In the gear case of a robot vacuum's main brush, the last driven shaft lies too far from the gear before it. One wheel has to bridge the gap without changing the speed ratio.

From this wheel's axis, and from the top of the boss that it runs on:

- It turns on a fixed steel pin, 2 in diameter; the boss is 4.4 across.
- The cover lies 7.0 above the boss, and the case's wall is at radius 10.1.
- Driving pinion: acetal, module 0.8, 12 teeth, shifted out by 0.3 modules, 13.6 away.
- Driven wheel: acetal, module 0.8, 22 teeth, shifted out by 0.3, 17.6 away and 6.5 wide.
- The driven shaft takes 0.042 N m at 1,250 rpm, and 0.26 in a jam.
- No grease can be renewed. 50,000 a year.

Both distances fit a wheel of 22 teeth: 0.8 x (12 + 22) / 2 = 13.6 and 0.8 x 22 = 17.6. As both mates are shifted out by 0.3 modules, this wheel is shifted in by as much. Its teeth are thinned by 0.11 mm for backlash.

In a jam the tooth force is 260 / 8.8 = 30 N. With sharp corners the teeth would be 1.06 thick at the root. With the whole load near one tip, 260 / 9.2 = 28 N at 1.7 above the root, that is 6 x 28 x 1.7 / (6.5 x 1.06 x 1.06) = 39 MPa, on alternate sides as in any idler. Such corners are notches: even with the 0.05 that a mould leaves, they would raise it about 1.5 times, to almost 60, and moist PA6 yields at about 45. So the roots are rounded by 0.2. The tooth is then narrowest 1.55 below the load, where it is 1.12 thick: 6 x 28 x 1.55 / (6.5 x 1.12 x 1.12) = 32 MPa, which the rounding raises about 1.3 times, to 42. So it carries a short jam, but with little to spare. Both mates' tips stay 0.2 clear of the root circle, so the rounding touches nothing. Nylon is chosen because both mates are acetal, and unlike plastics wear less on each other.

The bore is 2.15, a running fit on the pin. The width of 6.5 leaves 0.5 of end play in all.

A ring-shaped recess from one face leaves a web of 2.4 and about 2 mm under the teeth. An even wall shrinks evenly and keeps the wheel round. The pin gate is on the web, away from the teeth.

CAD program (CadQuery, mm):

```python
"""Idler gear."""

import math
import cadquery as cq

COARSE = 0.8
SHIFT = 0.3
BACKLASH = 0.14
ROLLER_TEETH = 22
FINAL_W = 6.5
PIN_BORE = 2.15
ROOT_R = 0.2  # at the foot of each tooth, under the mates' tips


def polar(r, angle):
    return r * math.cos(math.radians(angle)), r * math.sin(math.radians(angle))


def toothed(module, teeth, shift, width):
    """A spur gear, with a tooth on +x and rounded roots."""
    pitch, pressure = module * teeth / 2, math.radians(20)
    base, tip, root = pitch * math.cos(pressure), pitch + module * (1 + shift), pitch - module * (1.25 - shift)
    middle = (max(root, base) + tip) / 2

    def half(r):
        roll = math.acos(min(base / r, 1))
        return math.degrees((math.pi / 2 + 2 * shift * math.tan(pressure) - BACKLASH) / teeth + math.tan(pressure) - pressure - math.tan(roll) + roll)

    profile = cq.Workplane("XY").moveTo(*polar(root, -half(root)))
    for a in (360 * k / teeth for k in range(teeth)):
        profile = (
            profile.threePointArc(polar(middle, a - half(middle)), polar(tip, a - half(tip)))
            .lineTo(*polar(tip, a + half(tip)))
            .threePointArc(polar(middle, a + half(middle)), polar(root, a + half(root)))
            .lineTo(*polar(root, a + 360 / teeth - half(root)))
        )
    return (
        profile.close()
        .extrude(width)
        .edges("|Z")
        .filter(lambda e: math.hypot(e.Center().x, e.Center().y) < pitch)
        .fillet(ROOT_R)
    )


recess = (
    cq.Workplane("XZ")
    .polyline([(2.9, 2.4), (5.3, 2.4), (5.4, FINAL_W), (2.8, FINAL_W)])
    .close()
    .revolve(360, (0, 0), (0, 1))
)

result = (
    toothed(COARSE, ROLLER_TEETH, -SHIFT, FINAL_W)
    .cut(recess)
    .faces("<Z")
    .workplane(origin=(0, 0, 0))
    .hole(PIN_BORE)
)
```
